A camera's shutter ring has to throw this wheel round while the blades are open; its inertia sets the exposure.

From the wheel's axis, heights from the plate beneath:
- Post: 3 mm, cast with slight taper.
- Room: radius 16.5; the lens tube is 15.8 mm away on one side; cover at 4.5.
- Beneath: the plate's level ends at a wall of the housing, 29.95 mm from the lens axis, which lies at (0, -30.2). Beyond this wall the floor is 3.3 mm lower.
- Ring: at height 3.3 to 4.1, strikes the wheel 3 mm from the axis with about 50 N.
- Rest: a dial's 1.6 mm pin at radius 4.5, 150 degrees ahead of the point that the ring strikes and reaching down to 3.3, sets that point's start at -48, -18, 2, 62 or 76 degrees from the line to the lens axis. The run must end at 80.
- Release finger: height 0.05 to 1.25, moves in from radius 16.7 to 12.4 on the +x side, at about 90 degrees from the same line. It must stop the wheel from the first two starts, and on its way out free the second first.
- Return spring: anchored at (17, -2.7), below the plate's level.
- Inertia: 700 g mm² or more.

20,000 a year.

Weight in a small space, with teeth and lugs on both faces, calls for a zinc die casting, plated with nickel over copper.

The lower 2 mm has a radius of 11.8 mm, so the finger, at 12.4 mm, clears it. Above the finger a 1 mm rim runs out to 14 mm. Together they give about 800 g mm²; the overhang adds a third.

Two teeth stop the wheel on the finger. The one for the -48 degree start reaches 16.2 mm, the other 14.3 mm, so the withdrawing finger frees the shorter one first.

A small lug on top rests against the dial's pin. A 3 mm lug underneath ends the run on the housing's wall, and a longer peg takes the return spring.

The ring would wear zinc, so it strikes a 1.5 mm steel pin in a reamed 1.48 mm hole. The pin sits 2.8 mm deep, and 50 N acting 2 mm from the seat's middle presses its edge with about 65 MPa. Zinc yields near 210.

The part in FreeCAD (millimetres):

```python
"""Retard wheel, drawn at its 2 degree start. The origin is on the lens axis, 30.2 mm from the wheel's; the plate beneath is at z = 5.9."""

from math import asin, cos, degrees, radians, sin, tan

import FreeCAD as App
import Part
from FreeCAD import Vector

CASE_H = 10.4
CASE_FLOOR = 2.6
PLATE_Z = 4.9
PLATE_T = 1
LEVER_Z = PLATE_Z + PLATE_T + 0.05
HOOK_D = 1.5
STEEL_PIN = 1.5
PIN_SEAT = STEEL_PIN - 0.02
PEG_D = 1.6
TIME_TOOTH_R = 16.2
BULB_TOOTH_R = 14.3
WHEEL = (0, 30.2)
WHEEL_R = 14
WHEEL_ROOT = 11.8
WHEEL_T = 3
CRANK = 3
LUG_R = 4.5
WHEEL_POST, WHEEL_RIM_T = 3, 1
BUMP_D, BUMP_H, BUMP_R, BUMP_ANGLE = 3, 1.5, 10, 102  # the lug under the wheel; its angle is added to the crank's
SPEED_MARKS = (-48, -18, 2, 62, 76)  # the crank's angles of rest for time, bulb, 1/25, 1/50 and 1/100 s
TOOTH_LEAD = 13.5
SPEED = SPEED_MARKS[2]


def polar(r, angle, about=(0, 0)):
    return about[0] + r * cos(radians(angle)), about[1] + r * sin(radians(angle))


CRANK_PIN = polar(CRANK, SPEED - 90, WHEEL)
WHEEL_HOOK = polar(5.5, SPEED + 60, WHEEL)

origin = Vector(0, 0, 0)
axis = Vector(0, 0, 1)
wheel_pos = Vector(*WHEEL, LEVER_Z)

under = WHEEL_T - WHEEL_RIM_T
root_r = 0.4

# the post's draft gives the bore its play
# the release finger passes under the rim, also when it tilts in its play
root_top = Vector(WHEEL_ROOT, 0, under - root_r)
rim_start = Vector(WHEEL_ROOT + root_r, 0, under)
root_mid = Vector(
    WHEEL_ROOT + root_r * (1 - cos(radians(45))),
    0,
    under - root_r * (1 - sin(radians(45))),
)
outline = Part.makePolygon([
    rim_start,
    Vector(WHEEL_R, 0, under),
    Vector(WHEEL_R, 0, WHEEL_T),
    Vector(WHEEL_POST / 2, 0, WHEEL_T),
    Vector(WHEEL_POST / 2, 0, 0),
    Vector(WHEEL_ROOT, 0, 0),
    root_top,
])
root_arc = Part.Arc(root_top, root_mid, rim_start).toShape()
profile = Part.Face(Part.Wire(outline.Edges + [root_arc]))
wheel = profile.revolve(origin, axis, 360).translated(wheel_pos)

teeth = []
for mark, tip in zip(SPEED_MARKS, (TIME_TOOTH_R, BULB_TOOTH_R)):  # a long tooth for time, and a short one for bulb
    tooth = Part.makeBox(tip - WHEEL_ROOT + 1, 1.6, WHEEL_T, Vector(WHEEL_ROOT - 1, -0.8, 0))
    tooth = tooth.makeFillet(0.2, [e for e in tooth.Edges if e.BoundBox.ZLength > WHEEL_T / 2])
    teeth.append(tooth.rotated(origin, axis, SPEED - mark - TOOTH_LEAD).translated(wheel_pos))

# a long cast pin, with draft
hook_h = LEVER_Z - CASE_FLOOR - 0.2
hook = Part.makeCone(
    HOOK_D / 2,
    HOOK_D / 2 - hook_h * tan(radians(1)),
    hook_h,
    Vector(*WHEEL_HOOK, LEVER_Z),
    Vector(0, 0, -1),
)

# ends the wheel's run on the case's wall
bump = Part.makeCylinder(
    BUMP_D / 2,
    BUMP_H,
    Vector(*polar(BUMP_R, SPEED + BUMP_ANGLE, WHEEL), LEVER_Z - BUMP_H),
)

# meets the dial's pin, and stays below the cover
lug = Part.makeCylinder(
    PEG_D / 2,
    CASE_H - 0.5 - LEVER_Z - WHEEL_T,
    Vector(*polar(LUG_R, SPEED + 60 + 2 * degrees(asin(PEG_D / 2 / LUG_R)), WHEEL), LEVER_Z + WHEEL_T),
)

part = wheel.multiFuse(teeth + [hook, bump, lug])

crank_hole = Part.makeCylinder(PIN_SEAT / 2, CASE_H, Vector(*CRANK_PIN, 0))
result = part.cut(crank_hole).removeSplitter()
Part.show(result)
```
